Background: sheets stacked 170 mm long form the core that carries the magnets of a six-pole servo rotor, turning at up to 3000 rpm. A year's motors take 680,000 of them.

What the sheet must do:
- Press onto a knurled shaft seat of Ø35.08
- Carry glued arc magnets of inner radius 34.03, outer radius 37 and 50° long, centred every 60° from 0°
- Locate each magnet sideways while the glue sets; a bandage outside takes the centrifugal load
- Allow five packs of 68 sheets, each pressed on 4° further round than the last, with a way for the press tool to find that angle
- Leave room between the magnets for the laser seams that join each pack's sheets
- Add as little inertia as possible without choking the magnets' flux

Stamping in 0.5 mm M400-50A suits the count, and one shape serves all five packs because only their angle on the shaft differs.

The rim is 68 across, which leaves 0.03 mm for glue under the magnets. The bore is 35, so the knurled seat grips by 0.08 mm.

Neighbouring magnets are 10° apart, 5.9 mm at radius 34. A rib 5.6 wide and 1 high fills each space with 0.16 mm to spare on either side. It only locates and takes the pack's laser seam, so it can stay well below the magnets' 3 mm. The 0.3 radius at its foot leaves a sharp magnet edge just 0.02 mm, so the magnets' long inner edges must be broken by 0.3.

Six 8 mm holes on a 50 circle take pins of the press tool, which set each pack's angle. They lie under the magnets' centres, where the flux divides to left and right and needs the least iron. Over the stack they remove 0.39 kg at 25 mm radius, about 0.00025 kg m².

The model, in OpenSCAD:

```openscad
// Rotor lamination.

$fn = 180;

SHEET = 0.5;
CORE_D = 68;
CORE_BORE = 35;
POLES = 6;
// ribs between the poles locate the magnets
POLE_RIB_W = 5.6;
POLE_RIB_H = 1;
POLE_RIB_R = 0.3;
LIGHTENING_D = 8;
LIGHTENING_PCD = 50;

eps = 0.01;

module polar_locations(radius, count, first = 0) {
    for (k = [0 : count - 1])
        rotate(first + k * 360 / count)
            translate([radius, 0])
                children();
}

// Plain holes down from a face at z = depth.
module drill(diameter, depth) {
    translate([0, 0, -eps])
        cylinder(d = diameter, h = depth + 2 * eps);
}

module blank() {
    // round the rib corners, then the roots
    offset(r = POLE_RIB_R) offset(delta = -POLE_RIB_R)
        offset(r = -POLE_RIB_R) offset(delta = POLE_RIB_R)
            union() {
                circle(d = CORE_D);
                polar_locations(CORE_D / 2, POLES, 180 / POLES)
                    square([2 * POLE_RIB_H, POLE_RIB_W], center = true);
            }
}

module lamination() {
    difference() {
        linear_extrude(height = SHEET)
            difference() {
                blank();
                circle(d = CORE_BORE);
            }
        polar_locations(LIGHTENING_PCD / 2, POLES)
            drill(LIGHTENING_D, SHEET);
    }
}

lamination();
```
